Please design the plate that closes the top of the robot's torso frame and carries the head's pan actuator.

Measure from the pan axis, at the frame's top. The frame's two upright side plates are 8 mm thick, with their middles 74 mm to either side. Each has M4 threads in its top edge, 60 mm ahead of the axis and 50 behind. Between them stands the mast, a 10 mm plate whose top edge is level with theirs, from 6 to 16 mm behind the axis. The actuator stands on top: 64 mm across, hollow, with four M4 threads on a 52 mm circle, ahead, behind and to both sides. The head's 5 mm cable goes up through its middle. Its own 4 mm cable enters from below, 16 mm to the right and 16 ahead.

The collar cover is held from above at two points, 45 mm to either side and 70 behind. The side covers leave an opening 164 mm wide, from 78 ahead to 86 behind.

Pan and tilt drives peak at 8 N m. Yearly need: 40.

This is a flat part with holes, so a laser cuts it from 6 mm 6061-T6 sheet, and the screw holes are drilled and tapped in a jig. There is nothing to fold.

The plate is 160 × 150 mm. It reaches over both side plates and stays 2 mm inside the covers' opening at each side. Four 4.5 mm holes take the screws into the frame, and four more hold the actuator from below.

The thickness gives the collar's two M3 threads 6 mm of length, twice their diameter, so they need no nuts that would be out of reach once the torso is closed. A 20 mm hole, set 4 mm ahead of the pan axis so that it ends at the mast's front face, passes the head's cable and leaves room for an edge bush. The bush must be a plain nylon ring, 18 mm inside, 20 mm outside and 6 mm long, glued in flush: a lip would lie under the actuator, whose bore is only 12 mm, or on the mast. The actuator's own cable has a 10 mm hole.

The model, in CadQuery:

```python
"""Neck plate, in the robot's coordinates: the pan axis is at x = 0, y = 30 and the frame's top at z = 826; -y is ahead and -x is right."""

import cadquery as cq

CLEAR = {2.5: 2.9, 3: 3.4, 4: 4.5, 5: 5.5, 6: 6.6, 8: 9}  # clearance holes, ISO 273
MAST_W = 140
MAST_Z = (194, 826)
SIDE_T = 8
SIDE_Y = (-46, 104)
NECK_PLATE_T = 6
NECK_SCREWS = (-30, 80)
COLLAR_SCREWS = [(-45, 100), (45, 100)]
NECK_Y = 30
PAN_SCREWS = [(26, 0), (0, 26), (-26, 0), (0, -26)]

SIDE_X, PAN_WAY = MAST_W / 2 + SIDE_T, (-16, 14)


def make_neck_plate():
    y = (SIDE_Y[0] + 6, 110)
    return (
        cq.Workplane("XY", origin=(0, 0, MAST_Z[1]))
        .moveTo(0, sum(y) / 2)
        .rect(2 * SIDE_X + 4, y[1] - y[0])
        .extrude(NECK_PLATE_T)
        .edges("|Z")
        .fillet(16)
        .faces(">Z")
        .workplane(origin=(0, 0, 0))
        .pushPoints([(side * (SIDE_X - SIDE_T / 2), y) for side in (-1, 1) for y in NECK_SCREWS])
        .hole(CLEAR[4])
        .pushPoints([(x, NECK_Y + y) for x, y in PAN_SCREWS])
        .hole(CLEAR[4])
        .pushPoints(COLLAR_SCREWS)
        .hole(3)
        .pushPoints([(0, NECK_Y - 4)])
        .hole(20)
        .pushPoints([PAN_WAY])
        .hole(10)
    )


result = make_neck_plate()
```
